A small check valve lets water out of the sampling pipe as it goes into the mud. Its chamber is open at the rear, and I need the piece that closes it there, guides the valve's stem and still lets the water through.

Datum: the rear face of the 60 mm square housing, on the valve's axis. The chamber is 34 mm across, with two M3 taps 20.5 mm from the axis at 45° and 225°. The stem is 4.9 mm and carries a pull ring in a cross-hole 11 mm behind the face. A 7 mm shank on it must stop at the datum face, after 5 mm of lift, with up to 9 N. A spring 8.5 mm across leans on the same face. The valve's seat is 19.5 mm; please keep at least 200 mm² open. Silty fresh water. One a year.

Everything it must do lies in one plane, so it is a flat disc, laser-cut from 5 mm 6061 and screwed on the housing's rear face. The stem's bore is then reamed to 5 mm, which gives the 4.9 mm stem 0.1 mm of play and a guide about as long as it is thick. The rear of the plate stays 5 mm short of the pull ring's hole.

Six 7 mm ports give 6 × 38.5 = 231 mm². They lie on a 12 mm radius: their outer edges reach 15.5 mm, inside the chamber's 17, and their inner edges stay 8.5 mm from the axis. That leaves a solid middle for the 8.5 mm spring and the 7 mm shank. Between ports 5 mm of metal remains.

The disc is 50 mm across, enough to leave 2.8 mm outside the two 3.4 mm screw holes.

The part in CadQuery (millimetres):

```python
"""Valve guide."""

import cadquery as cq

CLEAR = {3: 3.4, 4: 4.5, 5: 5.5}
PLATE_T = 5
POPPET_STEM = 5
GUIDE_D, GUIDE_SCREW_R, GUIDE_PORT, GUIDE_PORT_R, GUIDE_PORTS = 50, 20.5, 7, 12, 6

result = (
    cq.Workplane("XY")
    .circle(GUIDE_D / 2)
    .extrude(PLATE_T)
    .faces(">Z")
    .workplane(origin=(0, 0, PLATE_T))
    .hole(POPPET_STEM)
    .polarArray(GUIDE_PORT_R, 0, 360, GUIDE_PORTS)
    .hole(GUIDE_PORT)
    .polarArray(GUIDE_SCREW_R, 45, 360, 2)
    .hole(CLEAR[3])
)
```
